A control cabinet has a spare opening in its side wall that must be closed when nothing is fitted there. The wall is 1.5 mm painted steel. The opening is 177 x 122 mm, with 3 mm corners. Around it are four pilot holes for 2.9 mm tapping screws, 191 mm apart one way and 136 the other, centred on the opening.

Live parts are inside, so the cover may come off only with a tool. It carries no load beyond a knock or a leaning hand. Dust and weld spatter reach it from outside. It should look like part of the cabinet. One per machine, 60 a year.

The simplest cover is a flat plate that overlaps the opening. I cut it from 1.5 mm S235, as thick as the wall, and paint it like the cabinet, so it looks the same and knocks dent it no more than the wall around it.

It is 205 x 150 mm, 14 mm past the opening on every side. The screws sit in the middle of that overlap, 7 mm from the plate's edge and 7 mm outside the opening, so both sheets have metal round them. The holes are 3.4 mm and let a 2.9 mm screw find its pilot.

The corners have a 3 mm radius so that they do not scratch. A folded rim would stiffen it, but the wall backs it all round, and flat it needs only the laser.

CAD program (FreeCAD, mm):

```python
"""Blanking plate."""

import FreeCAD as App
import Part
from FreeCAD import Vector

UP = Vector(0, 0, 1)
CLEARANCE = {3: 3.4, 4: 4.5, 5: 5.5, 6: 6.6, 8: 9, 10: 11, 16: 17.5}  # ISO 273, medium


def corners(x, y):
    return [(-x, -y), (x, -y), (x, y), (-x, y)]


CABINET_T = 1.5
BLANK = (205, 150)
BLANK_EDGE = 7


def pad(width, height, radius, length):
    """A rounded rectangle, extruded."""
    box = Part.makeBox(width, height, length, Vector(-width / 2, -height / 2, 0))
    upright = [e for e in box.Edges if e.BoundBox.ZLength > length / 2]
    return box.makeFillet(radius, upright)


def clear(at, way, screw, depth):
    """A clearance hole for that screw."""
    return Part.makeCylinder(CLEARANCE[screw] / 2, depth, at, way)


BLANK_SCREWS = corners(BLANK[0] / 2 - BLANK_EDGE, BLANK[1] / 2 - BLANK_EDGE)

plate = pad(*BLANK, 3, CABINET_T)
plate = plate.cut([clear(Vector(x, y, 0), UP, 3, CABINET_T) for x, y in BLANK_SCREWS])

result = plate.removeSplitter()
Part.show(result)
```
